- Absorbs sound on the inside of the door over a generator set's controls.
- Datum: the door's hinge-side edge at mid-height. The door is 550 wide, 882 high and 20 mm deep.
- Hinge nuts reach 30 mm in from the datum edge.
- Window: 170 x 100 mm, centred 273 mm across and 254 up. The operator reads a display through it.
- Latch: spindle 494 mm across. Its cup, nuts and lock fill 405 to 508 mm across and 59 up and down. Behind the door a tongue of 52 mm radius turns about the spindle.
- The frame's lips lie 6 mm behind the shut door and overlap it by 18 mm at the hinge, 17 at the latch side and 16 above and below.
- A breaker's toggle comes within 29 mm of the door's inner face.
- Warm, damp air; the door swings daily.
- 1,500 a year.

Thicker foam absorbs lower notes, but the breaker's toggle passes 29 mm from the door. I take 25 mm, which leaves about 4.

The sheet is 492 x 838 mm and covers most of the door. It starts 36 mm from the hinge edge, clear of the nuts. On the other three sides it ends 5 to 6 mm inside the frame's lips. It needs that, because foam this thick stands proud of the door's 20 mm depth and would otherwise catch as the door shuts.

A notch 136 mm high, open to the latch side, frees the cup, its nuts, the lock and the turning tongue. One open notch is simpler to cut and fit than separate holes.

The window's cut-out is 224 x 124 mm, larger than the glazed opening. With 27 mm spare at each side and foam 25 mm deep, the foam stays out of a view from 45° aside.

Self-adhesive acoustic foam is cut flat in one piece and pressed on.

CAD program (CadQuery, mm):

```python
"""Control door lining.

x = 0 is the hinge line, 1 mm outside the door's hinge-side edge, and the door lies toward -x.
y = 0 is the door's outer face, with the inside toward +y; z = 0 is mid-height.
"""

import cadquery as cq

SHEET = 1.5
FOAM = 25
DOOR_HALF = 441
CONTROL_DOOR = 550
LATCH_IN = 56
WINDOW_AT = (-274, 254)
WINDOW = (194, 124)


def facing(y):
    """The sketch plane (x, z) at y; it extrudes toward -y."""
    return cq.Workplane("XZ", origin=(0, y, 0))


width = CONTROL_DOOR
window = True

foam = (
    facing(SHEET + FOAM)
    .center(-width / 2 - 8, 0)
    .rect(width - 58, 2 * DOOR_HALF - 44)
    .extrude(FOAM)
    .edges("|Y")
    .fillet(3)
)
latch = (
    facing(SHEET + FOAM)
    .center(LATCH_IN + 25 - width, 0)
    .rect(150, 136)
    .extrude(FOAM)
    .edges("|Y")
    .fillet(8)
)
foam = foam.cut(latch)
if window:
    opening = (
        facing(SHEET + FOAM)
        .center(*WINDOW_AT)
        .rect(WINDOW[0] + 30, WINDOW[1])
        .extrude(FOAM)
        .edges("|Y")
        .fillet(8)
    )
    foam = foam.cut(opening)

result = foam
```
